Users of a robot arm bolt their tools to this part, again and again. It joins the output of the last reducer to a standard face, ISO 9409-1-40-4-M6: 50 mm outside, a 25 mm pilot bore, four M6 on a 40 mm circle at 45 degrees, and a 6 mm pin on that circle at twelve o'clock. The tool face lies 14 mm in front of the output's. The output is 44 mm across, with six M4 threads 8 mm deep on a 17 mm circle, one of them at three o'clock, and a hole for a 5 mm pin 17 mm from the axis, also at three. The reducer's fixed case begins 4 mm behind the output's face. At six o'clock a 6 mm gauge blade must find the axis's zero on the rim. Peak torque is 34 N m; 300 a year.

Tool changes wear threads and pilots, so the flange is heat-treated 42CrMo4, turned from bar and blackened. Aluminium threads would suffer first.

The six M4 screws have to hide inside the 25 mm pilot, since the M6 threads fill the ring outside it. The pilot is bored 10 mm deep, leaving a 4 mm floor for the screws. Their heads take 4 mm, and a tool's own pilot still has 6.

A 44 mm recess on the back, 2 mm deep, centres the flange on the output and stays 2 mm off the fixed case. The 5 mm pin sets the angle. If the screws' friction failed altogether, 34 N m at 17 mm would put 2 kN on it, about 150 MPa of shear if its head is relieved to a diamond.

The M6 holes are tapped right through, which gives full thread and lets chips out. A slot 1.5 mm deep at the rear of the rim takes the gauge blade. If it were milled along the axis, its 2.5 mm corner radii would leave it under 5.5 mm wide at the rim and 1 mm at the floor, and the 6 mm blade would not go in. So the slot is milled from the side with a 5 mm cutter, 6 mm wide right down to its floor; its first 3.5 mm from the rear have straight sides for the blade.

CAD program (build123d, mm):

```python
"""Tool flange. Z runs along the axis from the wrist's centre: the output's face is at 91 and the tool face at 105. X points to three o'clock, Y to twelve."""

import math
from typing import NamedTuple
from build123d import *

stock = 3  # what a Flat clears unless told; not used on this part, which is turned from bar
lead = 0.5  # lead-in of seats and spigots
zero_slot_wide = 6  # mastering: at an axis's zero a gauge lies in the slots of both links
j6_output = (44, 91)
j6_output_circle = 17
j6_pin_circle = 34
flange_d, flange_face, flange_pilot, flange_circle, flange_pin = 50, 105, 25, 40, 6  # ISO 9409-1-40-4-M6
flange_pilot_deep = 10
screw_sizes = {3: (0.5, 3.4, 6, 5.5, 2.5), 4: (0.7, 4.5, 7.5, 7, 3), 5: (0.8, 5.5, 9.5, 8.5, 4), 6: (1, 6.6, 11, 10, 5),
               8: (1.25, 9, 14, 13, 6), 10: (1.5, 11, 17.5, 16, 8), 12: (1.75, 13.5, 20, 18, 10)}


def top(z, x=0, y=0):
    return Plane((x, y, z), x_dir=(1, 0, 0), z_dir=(0, 0, 1))


def under(z, x=0, y=0):
    return Plane((x, y, z), x_dir=(1, 0, 0), z_dir=(0, 0, -1))


def polar(radius, angle):
    return radius * math.cos(math.radians(angle)), radius * math.sin(math.radians(angle))


def circle(d, count, first=0):
    return [polar(d / 2, first + 360 / count * k) for k in range(count)]


middle = [(0, 0)]


class Holes(NamedTuple):
    """Drilled holes; the plane's normal points out of the metal."""
    name: str
    plane: Plane
    spots: list
    d: float
    depth: float
    through: bool = True
    thread: float = 0
    pitch: float = 0
    thread_depth: float = 0
    sink: float = 0
    sunk: float = 0
    reamed: bool = False
    flat: bool = False
    point: int = 140


class Seat(NamedTuple):
    """A round recess with a flat floor, opened from a hole of diameter cored; above: metal that stands over its plane."""
    name: str
    plane: Plane
    d: float
    depth: float
    cored: float = 0
    fit: bool = True
    above: float = 0


class Flat(NamedTuple):
    """A milled face, wide x high, or round if high is 0; hole: what is left alone in the middle."""
    name: str
    plane: Plane
    wide: float
    high: float = 0
    cutter: float = 63
    over: float = stock
    hole: float = 0


def tapped(name, plane, spots, size, depth, through=False, pitch=0):
    pitch = pitch or screw_sizes[size][0]
    return Holes(name, plane, spots, round(size - pitch + 0.01, 1), depth if through else depth + 3 * pitch, through, size, pitch, depth)


def clearance(name, plane, spots, size, depth, sunk=0):
    return Holes(name, plane, spots, screw_sizes[size][1], depth, sink=screw_sizes[size][2] * bool(sunk), sunk=sunk)


def reamed(name, plane, spots, d, depth, through=False):
    return Holes(name, plane, spots, d, depth, through, reamed=True)


def zero_slot(plane, radius, angle, long):
    """A mastering slot in a rim: open from the radius outward, and so long from the plane. Milled from the side, which keeps its full width down to the floor."""
    return Flat("mastering slot", Plane(plane.location * Rot(0, 0, angle) * Pos(radius, 0, 0) * Rot(0, 90, 0)), 2 * long, zero_slot_wide, cutter=5, over=zero_slot_wide)


def machine(*features):
    """Cuts holes, seats and flats out of the part that is being built."""
    for f in features:
        if isinstance(f, Flat):
            with BuildSketch(f.plane) as swept:
                RectangleRounded(f.wide, f.high, f.cutter / 2 - 0.01) if f.high else Circle(f.wide / 2)
                if f.hole:
                    Circle(f.hole / 2, mode=Mode.SUBTRACT)
            extrude(swept.sketch, f.over + 0.3, dir=f.plane.z_dir, mode=Mode.SUBTRACT)
            continue
        r = f.d / 2
        if isinstance(f, Seat):
            mouth = [(r + lead, f.above + 0.3), (r + lead, 0), (r, -lead)] if f.fit else [(r, f.above + 0.3)]
            side, spots = [*mouth, (r, -f.depth), (0, -f.depth)], middle
        else:
            wide, long = (f.thread / 2, f.thread_depth) if f.thread else (f.sink / 2, f.sunk)
            point = 0 if f.through or f.flat else r / math.tan(math.radians(f.point / 2))
            if f.thread and f.through:
                side = [(wide, 0.3), (wide, -f.depth - 0.3), (0, -f.depth - 0.3)]
            else:
                end = -f.depth - 0.3 * f.through
                side = [*([(wide, 0.3), (wide, -long), (r, -long)] if wide else [(r, 0.3)]), (r, end), (0, end - point)]
            spots = f.spots
        cutter = Solid.revolve(Face(Wire.make_polygon([(a, 0, b) for a, b in [(0, side[0][1]), *side]])), 360, Axis.Z)
        add([cutter.moved(f.plane.location * Pos(x, y)) for x, y in spots], mode=Mode.SUBTRACT)


class Turned(NamedTuple):
    """A piece that is round about Z: steps of (diameter, where it ends), outside and inside, from start upward."""
    start: float
    outside: list
    inside: list = ()
    edge: float = lead


def contour(steps, start, edge, way):
    """The (radius, z) of a row of steps, with a chamfer on each edge that stands out; way is 1 outside and -1 inside."""
    points = []
    for k, (d, end) in enumerate(steps):
        r, long = d / 2, end - start
        for z, other, inward in ((start, k - 1, 1), (end, k + 1, -1)):
            drop = way * (r - steps[other][0] / 2) if 0 <= other < len(steps) else 3 * edge
            c = min(edge, drop / 2, long / 3) if d else 0
            points += [(r - way * c, z), (r, z + inward * c)][::inward] if c >= 0.15 else [(r, z)]
        start = end
    return points


def half_section(piece):
    inside = piece.inside or [(0, piece.outside[-1][1])]
    return polygon(Plane.XZ, contour(piece.outside, piece.start, piece.edge, 1) + contour(inside, piece.start, piece.edge, -1)[::-1])


def turned_piece(blank, *features):
    with BuildPart() as piece:
        revolve(half_section(blank), Axis.Z)
        machine(*features)
    return piece.part


def polygon(plane, points):
    """A face through (x, y) or (x, y, corner radius)."""
    face = Face(Wire.make_polygon([p[:2] for p in points]))
    for x, y, r in (p for p in points if len(p) > 2):
        face = face.fillet_2d(r, [face.vertices().sort_by_distance((x, y, 0))[0]])
    return plane.from_local_coords(face if face.normal_at().Z > 0 else -face)


tool_spots, pin_spot = circle(flange_circle, 4, 45), [(0, flange_circle / 2)]
pilot_floor = flange_face - flange_pilot_deep
tool_flange = Turned(j6_output[1] - 2, [(flange_d, flange_face)])
tool_flange_holes = clearance("output screws", top(pilot_floor), circle(j6_output_circle, 6), 4, pilot_floor - j6_output[1])
j6_pin = reamed("output dowel", under(j6_output[1]), [(j6_pin_circle / 2, 0)], 5, 7)
tool_pin = Holes("tool pin", top(flange_face), pin_spot, flange_pin, 8, through=False, reamed=True)
tool_flange_work = [
    Seat("output seat", under(tool_flange.start), j6_output[0], j6_output[1] - tool_flange.start),
    Seat("tool pilot", top(flange_face), flange_pilot, flange_face - pilot_floor),
    tool_flange_holes,
    j6_pin,
    zero_slot(under(tool_flange.start), flange_d / 2 - 1.5, 90, 6),
    tapped("tool screws", top(flange_face), tool_spots, 6, flange_face - tool_flange.start, through=True),
    tool_pin,
]

result = turned_piece(tool_flange, *tool_flange_work)
```
